Two magnets in a clutch's brake push flux through pole plates into the armature's rim. This piece, midway between them, takes it from the rim down to the steel flange, and serves as a third brake shoe.

Datum: a point on the flange 93 mm from the clutch's axis; x points outward.

- Armature: outer radius 78.75 mm. When braked, its upper face is at 9 mm, level with the plates' undersides; it moves down by 0.38 mm. The springs riveted on that face turn with it, out to a radius of 74 mm.
- One 6.4 mm rivet at (0, 1), its head 12 mm above the flange.
- The flange is 4.4 mm thick and has a 5 mm hole at (−10, 1). The block must not turn.
- The plates come nearest at (−15, 9.3), (5, 10.3) and (−5, −6.9). Keep 1 mm of air.
- Drag up to about 30 N, in dust and wet.
- 20,000 are needed each year.

This is a thick steel piece with a lip, a peg and an odd outline, and milling 20,000 of them would cost too much. I mould it from 16MnCr5 steel powder and sinter it. The steel is magnetic, as the job needs.

The block is 12.04 mm high. A step cut 9 mm high under its inner end leaves a 3 mm lip over the armature's rim, level with the plates. The lip covers up to 3.75 mm of the rim, ending 1 mm short of the springs, and the wall behind it stands 0.75 mm clear.

A single rivet can't stop the block from turning, so a 4.8 mm peg, 2.5 mm long, enters the flange's second hole. The sides follow the plates with at least 1.2 mm of air, drawn in to 5.5 mm from the middle line where one plate bulges.

Thick places shrink unevenly in sintering. A slot 8 by 2.4 mm is therefore cored from below, 8 mm deep, between peg and rivet. The sides have 0.6° of draft.

The part in CadQuery (millimetres):

```python
"""Centre block."""

import cadquery as cq

DRAFT = 0.6  # degrees, on mouldings
PLATE_T = 3.04  # 11 gauge
MAGNET_R = 93
HOLDER_W = 33
HOLDER_H = 9
BLOCK = [(75, -8, 1), (87, -5.5, 10), (100.5, -5.5, 6.5), (100.5, 8.5, 6.5), (75, 8, 1)]
BLOCK_RIVET = 93, 1
BLOCK_STEP_R, BLOCK_CORE_R, PEG_AT, PEG_D, PEG_H = 79.5, 86.8, (83, 1), 4.8, 2.5
BRAKE_HOLE = 6.6


def outline(corners):
    """A face through corners (x, y), rounded where they are (x, y, radius)."""
    face = cq.Sketch().polygon([corner[:2] for corner in corners + corners[:1]])
    for x, y, radius in (corner for corner in corners if len(corner) == 3):
        face = face.vertices(cq.selectors.NearestToPointSelector((x, y, 0))).fillet(radius).reset()
    return face


# Return pole and third shoe: both magnets drive their flux through plate and armature into its lip, and down to the flange
# Its lip lies level with the plates, and a peg in the flange keeps it from turning against them
height, step = HOLDER_H + PLATE_T, BLOCK_STEP_R - MAGNET_R
block = (
    cq.Workplane("XY", origin=(-MAGNET_R, 0, height))
    .placeSketch(outline(BLOCK))
    .extrude(-height, taper=DRAFT)
    .pushPoints([BLOCK_RIVET])
    .circle(BRAKE_HOLE / 2)
    .cutBlind(-height, taper=-DRAFT)
)
lip_step = (
    cq.Workplane("XZ")
    .placeSketch(outline([(step - 10, 0), (step + 0.2, 0), (step, HOLDER_H, 0.5), (step - 10, HOLDER_H)]))
    .extrude(HOLDER_W, both=True)
)
core = (  # cored for even walls
    cq.Workplane("XY", origin=(BLOCK_CORE_R - MAGNET_R, BLOCK_RIVET[1], 0))
    .slot2D(8, 2.4, 90)
    .extrude(HOLDER_H - 1, taper=DRAFT)
)
peg = (
    cq.Workplane("XY", origin=(-MAGNET_R, 0, 0))
    .pushPoints([PEG_AT])
    .circle(PEG_D / 2)
    .extrude(-PEG_H, taper=DRAFT)
)

result = block.cut(lip_step).cut(core).union(peg)
```
